Each trolley of an overhead conveyor has two arms that come down through a slot in the chain. This part joins the arms and carries a swivel for the hanging work.

Heights are from the chain's mid-plane, widths from the trolley's middle.

- The chain's slot is 24.6 mm wide, in a link 22 mm thick. Both arms, 8 mm thick each, and this part pass through it side by side.
- The arms are 72 mm wide there and end 48 mm below the mid-plane. M10 bolts cross them 28 mm above and below it.
- The swivel cup's neck is 60 mm across, with its top at -100 mm. Its fork is 8.5 mm wide and 39 mm deep, with an M10 cross bolt at -118 mm.
- Load: 600 N downward, with work and hanger.
- Overspray; the earth path for the work runs through this part.
- 360 a year.

Two 8 mm arms leave 8.6 mm of the slot, so an 8 mm plate fits between them with 0.6 mm to spare. It also slides into the cup's 8.5 mm fork. One flat laser-cut piece of S235 therefore does the whole job, with no bend or weld. The 0.6 mm holds only for sheet of true thickness: hot-rolled 8 mm sheet may run some 0.3 mm over, and three such layers make 24.9 mm, too thick for the slot. Gauge the sheet for arms and pendants before cutting, and use none over 8.1 mm; three layers then make 24.3 mm.

Between the arms it is 72 mm wide, as they are, and reaches 48 mm above the mid-plane, so both bolts pass through it. Below the chain it widens to 86 mm and then tapers to a 60 mm tongue. The taper ends 4 mm above the cup, and the tongue stops 1 mm short of the fork's floor, so the bolt alone carries the load.

At that bolt's 11 mm hole, (60 - 11) x 8 = 392 mm² remain, or 1.5 MPa under 600 N. The part is blackened.

The part in build123d (millimetres):

```python
"""Pendant."""

import math
from build123d import *

LINK_T = 22
ARM_T = 8
ARM_W = 86
ARM_STEM = 72
ARM_FOOT = -48
TROLLEY_BOLT_HS = (-28, 28)
CUP_H = -190
CUP_L = 90
CUP_NECK = 60
CUP_BOLT_H = -118
CLEAR = {4: 4.5, 5: 5.5, 6: 6.6, 8: 9, 10: 11, 12: 13, 16: 17.5}


def outline(points):
    """A face through corners (x, y). A third number rounds the corner, or chamfers it if negative."""
    spots, runs = [Vector(p[0], p[1]) for p in points], []
    for k, (corner, point) in enumerate(zip(spots, points)):
        size = point[2] if len(point) > 2 else 0
        a, b = (spots[k - 1] - corner).normalized(), (spots[(k + 1) % len(spots)] - corner).normalized()
        half = math.radians(a.get_angle(b)) / 2
        back = size / math.tan(half) if size > 0 else -size
        crown = corner + (a + b).normalized() * (size / math.sin(half) - size) if size > 0 else None
        runs.append((corner + a * back, crown, corner + b * back))
    edges = []
    for (start, crown, end), following in zip(runs, runs[1:] + runs[:1]):
        if crown is not None:
            edges.append(Edge.make_three_point_arc(start, crown, end))
        elif (end - start).length > 1e-6:
            edges.append(Edge.make_line(start, end))
        if (following[0] - end).length > 1e-6:
            edges.append(Edge.make_line(end, following[0]))
    face = Face(Wire(edges))
    return face if face.normal_at().Z > 0 else -face


def pierce(spots, diameter):
    """Round holes in the open sketch."""
    with Locations(*spots):
        Circle(diameter / 2, mode=Mode.SUBTRACT)


shoulder, tongue = -LINK_T / 2, CUP_NECK / 2
side = [(tongue, CUP_BOLT_H - 20, 6), (tongue, CUP_H + CUP_L + 4), (ARM_W / 2, ARM_FOOT - 10), (ARM_W / 2, shoulder), (ARM_STEM / 2, shoulder), (ARM_STEM / 2, -ARM_FOOT, 8)]
with BuildPart() as pendant:
    with BuildSketch():
        add(outline(side + [(-p[0], *p[1:]) for p in side[::-1]]))
        pierce([(0, h) for h in (*TROLLEY_BOLT_HS, CUP_BOLT_H)], CLEAR[10])
    extrude(amount=ARM_T)

result = pendant.part
```
